- A drone's spinner slides over its propeller from the front, so it has an open slot behind each blade. This part closes that slot.
- Datum: rear face of the spinner's backplate, on the rotor's axis; z forward.
- Backplate: aluminium disc, 108 mm across and 1.5 mm thick.
- Spinner: outside radius 56 mm at its rear edge, z = −25.5, and 55.3 mm at z = 0. Its slot is 44 mm wide and open at the rear. Four pegs set its angle on the backplate.
- Blade: passes from z = 3 forward.
- The spinner must come off and go on with this part left in place.
- Speed: 3,000 rpm, outdoors.
- Eight in each drone, 160 a year.

The part continues the spinner's curve across the slot and must stay on at 3,000 rpm. It is sintered PA12: a curved wall with a groove inside, with no mould to pay for at 160 a year.

The wall is 1.1 mm thick and follows the spinner's outside from z = −25.5 to 2.9, just short of the blade. It is 43.2 mm wide, which leaves 0.4 mm on each side, so the spinner slides past it.

Two lips, each about 1.4 mm thick, grip the backplate's rim from both faces and reach 5 mm inward. The groove between them is 1.6 mm high for the 1.5 mm plate. Sintering can be 0.2 mm out, more than that play, so each groove is tried on the plate first and filed if it is tight. The lips place the part along the axis and in its distance from it, and give glue on both faces. Nothing sets it round the rim, so it is glued with the spinner pegged to the backplate, and 0.4 mm shims on each side centre it in the slot.

The filler weighs about 2 g, so at 314 rad/s it pulls outward with 0.002 × 0.055 × 314² = 11 N. Over two bond faces of about 5 × 43 mm that is 0.03 MPa in shear. Most of the wall hangs behind the plate, so the pull acts about 8 mm behind it and tilts the part with 11 × 8 = 88 N mm. The two faces have a section modulus of 2 × 43 × 5² / 6 = 358 mm³, so the tilt adds about 0.25 MPa at their edges, still a small load for the glue.

The model, in OpenSCAD:

```openscad
// Slot filler. Closes the spinner's slot behind a blade; it grips the backplate's rim.

$fn = 360;

WALL = 1.1;
SLIP = 0.1;  // play of the backplate's rim in the groove, on the diameter
BACKPLATE_T = 1.5;
SPINNER = [[-25.5, 56], [0, 55.3], [30, 52], [65, 44], [100, 30.5], [125, 16], [137, 5]];  // z, outside radius
BLADE_SLOT = 44;
BACKPLATE_D = 108;

SPANS = 2;   // spans of the spinner's curve that reach past the filler's top
STEPS = 16;  // points per span
SECTOR = 60; // angle that holds the whole width of the filler

// Chord lengths from the first point to each point.
function lengths(p, i = 0, t = 0) =
    i == len(p) - 1 ? [t] : concat([t], lengths(p, i + 1, t + norm(p[i + 1] - p[i])));

// Slope at the first of four points, of the cubic through them.
function end_slope(p, t) =
    let (a = (p[1] - p[0]) / (t[1] - t[0]),
         b = (p[2] - p[1]) / (t[2] - t[1]),
         c = (p[3] - p[2]) / (t[3] - t[2]),
         ab = (b - a) / (t[2] - t[0]),
         bc = (c - b) / (t[3] - t[1]),
         abc = (bc - ab) / (t[3] - t[0]))
    a + ab * (t[0] - t[1]) + abc * (t[0] - t[1]) * (t[0] - t[2]);

// Slopes that make the curvature continuous at the inner points, by iteration.
function smooth_slopes(p, t, m, n = 50) =
    n == 0 ? m : smooth_slopes(p, t, [
        for (i = [0:len(p) - 1])
            if (i == 0 || i == len(p) - 1) m[i]
            else
                let (h0 = t[i] - t[i - 1], h1 = t[i + 1] - t[i])
                (3 * (h1 / h0 * (p[i] - p[i - 1]) + h0 / h1 * (p[i + 1] - p[i]))
                    - h1 * m[i - 1] - h0 * m[i + 1]) / (2 * (h0 + h1))
    ], n - 1);

function hermite(p0, p1, m0, m1, u) =
    p0 * (1 + 2 * u) * pow(1 - u, 2) + p1 * u * u * (3 - 2 * u)
    + m0 * u * pow(1 - u, 2) - m1 * u * u * (1 - u);

// Cubic spline through the points, drawn over its first spans.
function spline(p, spans) =
    let (t = lengths(p),
         e = len(p) - 1,
         first = end_slope([for (i = [0:3]) p[i]], [for (i = [0:3]) t[i]]),
         last = end_slope([for (i = [0:3]) p[e - i]], [for (i = [0:3]) t[e - i]]),
         m = smooth_slopes(p, t, [for (i = [0:e]) i == 0 ? first : i == e ? last : [0, 0]]))
    concat([p[0]], [
        for (i = [0:spans - 1], k = [1:STEPS])
            let (h = t[i + 1] - t[i])
            hermite(p[i], p[i + 1], h * m[i], h * m[i + 1], k / STEPS)
    ]);

function reversed(p) = [for (i = [len(p) - 1:-1:0]) p[i]];

module spinner_profile(inset, inner) {
    outer = spline([for (s = SPINNER) [s[1] - inset, s[0]]], SPANS);
    core = spline([for (s = SPINNER) [s[1] - inner * (1 + pow(max(s[0], 0) / 160, 3)), s[0]]], SPANS);
    polygon(concat(outer, reversed(core)));
}

module filler_profile() {
    difference() {
        union() {
            spinner_profile(0, WALL);
            translate([BACKPLATE_D / 2 - 5, -1.5])
                square([5.7, 4.5]);
        }
        translate([0, -0.05])
            square([(BACKPLATE_D + SLIP) / 2, BACKPLATE_T + 0.1]);
    }
}

module filler() {
    width = BLADE_SLOT - 0.8;
    intersection() {
        rotate([0, 0, -SECTOR / 2])
            rotate_extrude(angle = SECTOR)
                filler_profile();
        translate([0, -width / 2, -30])
            cube([70, width, 32.9]);
    }
}

filler();
```
